This part holds a filter fan in a cabinet door. Datum: fan axis and the sheet's outer face, z inward, mm.
- Sheet 1 to 3, cut-out 291 square (+1/-0); fitted from outside without tools.
- Seal 4 wide, 5 high, on a 307 square with corner radius 6; 3 to 3.8 high when fitted.
- Mat 284 x 284 x 12; the grille's back presses it from z = 12 to a depth of 10.
- Grille pins 4.8 across at y = -136.9, z = -2.3, to x = ±141.9; it shuts against z = -3.
- Trim frame seated at z = -5, with 10-wide windows 157.6 from the axis: ends at x = ±40, ±108; sides at y = -108, -25, 70. Drains 25 wide in its lower rim at x = ±83.5.
- Fan carrier 287 square, rim at z = 32.6; ledges at z = 35.6, ±23 from each side's middle; diagonal windows 9.8 x 15.8 at radius 179; screws at (±85, 140).
- Label 56 x 11.
- Fan 40 N; IP54; fingers kept out without the mat.
- 20,000 a year.

One moulding can do all of this, so I use flame-retardant ABS with side walls of 2.2 to 2.8 mm. They thin to 1.4 mm at the steps beside the wings, and to 0.9 mm behind the six hooks, which need the room to spring. The body is 290.2 mm square, which leaves 0.4 mm a side in the cut-out.

Each corner has a wing slit into four tongues, for sheets up to 1.5, 2.2, 2.9 and 3.6 mm, so some always spring out close behind the sheet. The longest bends in by 4.5 mm over 25 mm. With a 1.6 mm root that is 3 x 1.6 x 4.5 / (2 x 25²) = 1.7% strain, fair for a few fittings. The wall behind the wings is sunk 2.8 mm to make room and stays closed.

The mat lies at z = 22 on a lattice of rings with 6.5 mm gaps, too narrow for a finger. The ledge round it dams water, which leaves by two channels across the flange.

Six sprung hooks and two fixed rests take the carrier. Windows under the hooks let the mould open straight; only the wings and the label's seat need slides.

The part in CadQuery (millimetres):

```python
"""Housing."""

import math
import cadquery as cq

DRAFT = 1
WALL = 2
FACE, FACE_CHAMFER, FRONT = 320, 7, -7
FRAME_BACK = FRONT + WALL
END_SNAPS, SIDE_SNAPS, FRAME_BARB_W, FRAME_BARB = (-108, -40, 40, 108), (-108, -25, 70), 8, 1
DRAIN_X = 83.5
DRAIN_W = 25
DRAIN_Z = (FRAME_BACK - 0.5, FRAME_BACK + 1)  # the channel between frame and flange
FLANGE, GROOVE_Z, LAND_Z = 315.2, -3, -1
BODY, BODY_END, POCKET = 290.2, 32.6, 284.6
SEAT_Z, SEAT_OPENING = 22, 270  # ledge for the mat
LATTICE_PITCH, LATTICE_RINGS, LATTICE_R, LATTICE_H = 8.5, 19, 168, 3
UPRIGHT_PITCH, UPRIGHT_H = 57.6, 4.5
CROSS_H, SPRUE_Y = 8.5, -64
WING_X, WING_SINK, WING_ROOT_Y, WING_ROOT_Z = 117, 2.8, 144.8, 30
TONGUE_W, TONGUE_PITCH = 5, 6.2
TONGUES = ((150, 3.6), (149.2, 2.9), (148.4, 2.2), (147.6, 1.5))  # height of the tip, and the sheet that it clears
HOOK_AT, HOOK_W, HOOK_Z, HOOK_TOP = 23, 9.5, 35.7, 37.7
HOOK_Y = 141
HOOK_T = 1.4
HOOK_BARB = 1.1
HOOK_ROOM = 1.2
SCREW_EDGE, SCREW_AT = 140, 85
PEG_R, PEG_SIZE, PEG_TOP, FORK_W, FORK_SLOT = 180.2, (7.2, 15.4), 35.2, 9, 3.4
GASKET = 307
GASKET_W = 4
GASKET_R = 6
LABEL = (56, 11)
LABEL_X = 0.5 - BODY / 2
LABEL_Z = 13.5
PIVOT_Y = -136.9
PIVOT_Z = -2.3
PIN_D = 5
RING_Z = 38


def level(z):
    return cq.Workplane("XY", origin=(0, 0, z))


def rounded_block(size, radius, z0, z1):
    """A square block with rounded upright edges."""
    return level(z0).rect(size, size).extrude(z1 - z0).edges("|Z").fillet(radius)


def round_part(points):
    """A solid turned about z from (radius, z) points."""
    return cq.Workplane("XZ").polyline(points).close().revolve(360, (0, 0, 0), (0, 1, 0))


def drafted(width, depth, z0, z1, draft=DRAFT):
    """A block of that size at z0, which narrows toward z1."""
    plane = cq.Plane((0, 0, z0), (1, 0, 0), (0, 0, z1 - z0))
    return cq.Workplane(plane).rect(width, depth).extrude(abs(z1 - z0), taper=draft)


def pin(d, z0, z1, draft=DRAFT):
    """A round boss or core pin of that diameter at z0, which narrows toward z1."""
    return round_part([(0, z0), (d / 2, z0), (d / 2 - abs(z1 - z0) * math.tan(math.radians(draft)), z1), (0, z1)])


def bar(points, width):
    """A profile of (y, z) points, so wide along x."""
    return cq.Workplane("YZ").polyline(points).close().extrude(width / 2, both=True)


def turned(angle, x, y=0):
    """The place (x, y), turned about z."""
    return cq.Location((0, 0, 0), (0, 0, 1), angle) * cq.Location((x, y, 0))


def placed(part, places):
    """Copies of a part at the given places."""
    return cq.Workplane(obj=cq.Compound.makeCompound([part.val().moved(place) for place in places]))


def on_sides(*points):
    """The given places on each of the four sides."""
    return [turned(90 * side, *point) for side in range(4) for point in points]


FRAME_SNAPS = [turned(turn, x, FLANGE / 2) for turn in (0, 180) for x in END_SNAPS] + [turned(-90 * side, -side * y, FLANGE / 2) for side in (1, -1) for y in SIDE_SNAPS]
HOOKS = [turned(turn, x, HOOK_Y) for turn in (-90, 0, 90) for x in (-HOOK_AT, HOOK_AT)]
RESTS = [turned(180, x, HOOK_Y) for x in (-HOOK_AT, HOOK_AT)]
FORK, *PEGS = [turned(135 + 90 * k, PEG_R) for k in range(4)]


def stepped_box(size, step_x, z0, z1):
    """The housing's plan, sunk at the four wings."""
    return drafted(size, size - 2 * WING_SINK, z0, z1).union(drafted(2 * step_x, size, z0, z1))


def tongue_profile(top, tip):
    """(y, z) of a snap tongue: the underside from the root to the tip, then the back."""
    knee = (WING_ROOT_Y + top) / 2
    return [(WING_ROOT_Y - 1.6, WING_ROOT_Z), (knee - WALL, 12), (top - 3, tip), (top, tip + 0.6), (knee, 12), (WING_ROOT_Y, WING_ROOT_Z - 1)]


def tongue_x(k):
    return BODY / 2 - 0.9 - TONGUE_W / 2 - k * TONGUE_PITCH


def snap_wings():
    """Four tongues of stepped length at each corner: those that clear the sheet spring out behind it."""
    root = [(WING_ROOT_Y - 0.1, BODY_END), (WING_ROOT_Y - 4, BODY_END), (WING_ROOT_Y - 4, WING_ROOT_Z)]
    wings = cq.Workplane()
    for k, tongue in enumerate(TONGUES):
        wings = wings.union(bar(tongue_profile(*tongue) + root, TONGUE_W).translate((tongue_x(k), 0, 0)))
    return wings.mirror("YZ", union=True).mirror("XZ", union=True)


def lattice_hollow():
    return pin(10.5, SEAT_Z, HOOK_TOP - 2.6, 8).translate((0, SPRUE_Y, 0))


def mat_lattice():
    """Rings on upright bars carry the mat, and keep fingers off the blades while it is out."""
    top = SEAT_Z + LATTICE_H
    radii = [LATTICE_PITCH * (k + 1) for k in range(LATTICE_RINGS)]
    rings = cq.Workplane()
    for r in radii:
        rings.add(round_part([(r - 1, SEAT_Z), (r + 1, SEAT_Z), (r + 0.8, top), (r - 0.8, top)]))
    upright = drafted(2.4, POCKET, SEAT_Z, SEAT_Z + UPRIGHT_H, 2)
    uprights = placed(upright, [turned(0, k * UPRIGHT_PITCH) for k in (-2, -1, 1, 2)])
    return (
        pin(16, SEAT_Z, HOOK_TOP, 8)
        .translate((0, SPRUE_Y, 0))
        .union(drafted(POCKET, 3.2, SEAT_Z, SEAT_Z + CROSS_H, 2))
        .union(drafted(3.2, POCKET, SEAT_Z, SEAT_Z + CROSS_H, 2))
        .union(uprights)
        .union(rings)
        .cut(lattice_hollow())
        .intersect(drafted(SEAT_OPENING + 4, SEAT_OPENING + 4, SEAT_Z, RING_Z, 5))
        .intersect(pin(2 * LATTICE_R + 6, SEAT_Z, RING_Z, 5))
    )


def drain_channels(z):  # from the mat's pocket down to the notches in the frame's rim, outside the gasket
    return placed(drafted(DRAIN_W, FACE - POCKET, FRAME_BACK, z, 3), [turned(0, x, -FACE / 2) for x in (-DRAIN_X, DRAIN_X)])


def housing_flange():
    """With the gasket's groove between a land and an outer lip."""
    flange = level(FRAME_BACK).rect(FLANGE, FLANGE).extrude(-FRAME_BACK).edges("|Z").chamfer(FACE_CHAMFER - 1.2)
    flange = flange.cut(rounded_block(GASKET + GASKET_W + 1, GASKET_R + GASKET_W / 2 + 0.5, GROOVE_Z, 0))
    flange = flange.union(rounded_block(GASKET - GASKET_W - 1, GASKET_R - GASKET_W / 2 - 0.5, GROOVE_Z, LAND_Z))
    flange = flange.cut(level(GROOVE_Z - WALL).rect(GASKET - GASKET_W - 5, GASKET - GASKET_W - 5).extrude(WALL))
    # under the wings the land falls outward and the lip is open
    fall = bar([(WING_X - 1, LAND_Z), (FLANGE / 2 + 1, LAND_Z - 0.5), (FLANGE / 2 + 1, 1), (WING_X - 1, 1)], 10)
    flange = flange.cut(placed(fall, [turned(90 * side, y) for side in (1, -1) for y in (-WING_ROOT_Y - 1.5, WING_ROOT_Y + 1.5)]))
    # barbs for the design frame
    barb = bar([(-1, FRAME_BACK), (0, FRAME_BACK), (FRAME_BARB, GROOVE_Z - 0.4), (FRAME_BARB, GROOVE_Z), (-1, GROOVE_Z)], FRAME_BARB_W)
    return flange.union(placed(barb, FRAME_SNAPS)).cut(drain_channels(DRAIN_Z[1]))


def hook_taper():
    """The sides that a hook and its window share."""
    return drafted(HOOK_W + 1.4, 6, SEAT_Z, HOOK_TOP, 3)


def housing_pocket():
    """The mat's pocket, the hollows of the pegs and the windows under the hooks. The lower ledge is unbroken, and dams water."""
    window = drafted(HOOK_W + 4, 4, SEAT_Z, HOOK_Z, 0.5).translate((0, -1.9, 0)).intersect(hook_taper())
    hollow = drafted(PEG_SIZE[0] - 3.6, PEG_SIZE[1] - 3.6, SEAT_Z, PEG_TOP - WALL)
    return stepped_box(POCKET, WING_X - WALL, GROOVE_Z, SEAT_Z).union(placed(window, HOOKS)).union(placed(hollow, PEGS))


def make_housing():
    ledge = SEAT_Z + WALL
    housing = housing_flange().union(stepped_box(BODY, WING_X, LAND_Z - 1, BODY_END))
    housing = housing.cut(stepped_box(POCKET, WING_X - WALL, BODY_END, ledge))
    opening = level(SEAT_Z).rect(SEAT_OPENING, SEAT_OPENING).extrude(WALL)
    housing = housing.cut(opening.intersect(level(SEAT_Z).circle(LATTICE_R).extrude(WALL)))
    # sunk seat for the label
    housing = housing.cut(cq.Workplane().box(2, LABEL[0] + 2, LABEL[1] + 2).translate((LABEL_X - 1, 0, LABEL_Z)))

    # screw bosses, hooks and pegs for the carrier
    screws = on_sides((SCREW_EDGE, -SCREW_AT), (SCREW_EDGE, SCREW_AT))
    housing = housing.union(placed(pin(7.4, ledge, BODY_END), screws))
    housing = housing.cut(placed(pin(2.8, BODY_END, ledge, 0.5), screws))

    # each springs from the ledge, free of the wall
    housing = housing.cut(placed(drafted(HOOK_W + 4, 2 * (HOOK_T + HOOK_ROOM), BODY_END, ledge, 0.5), HOOKS))
    hook = bar([(HOOK_T, ledge), (HOOK_T - 0.2, HOOK_TOP), (-0.1, HOOK_TOP), (-HOOK_BARB, HOOK_Z + 0.4), (-HOOK_BARB, ledge)], 2 * HOOK_W)
    housing = housing.union(placed(hook.intersect(hook_taper()), HOOKS))

    # the fan's weight presses the carrier's lower edge home on these
    rest = bar([(0, ledge), (WALL + 0.4, ledge), (WALL + 0.2, HOOK_TOP), (0.8, HOOK_TOP), (0.12, HOOK_Z)], HOOK_W)
    housing = housing.union(placed(rest, RESTS))

    housing = housing.union(placed(drafted(*PEG_SIZE, ledge, PEG_TOP), PEGS))
    slot = drafted(PEG_SIZE[0], FORK_SLOT, PEG_TOP, ledge).translate((2.5, 0, 0))
    housing = housing.union(placed(drafted(PEG_SIZE[0], FORK_W, ledge, PEG_TOP).cut(slot), [FORK]))

    housing = housing.cut(housing_pocket())
    return housing.union(pivot_stops()).union(snap_wings()).union(mat_lattice())


def pivot_stops():  # the grille's pins lie between these and the design frame
    stop = drafted(4, 1.7, SEAT_Z, PIVOT_Z + PIN_D / 2 + 0.2, 0.5)
    return placed(stop, [turned(0, side * (POCKET / 2 - 1.2), PIVOT_Y + 0.5) for side in (1, -1)])


result = make_housing()
```
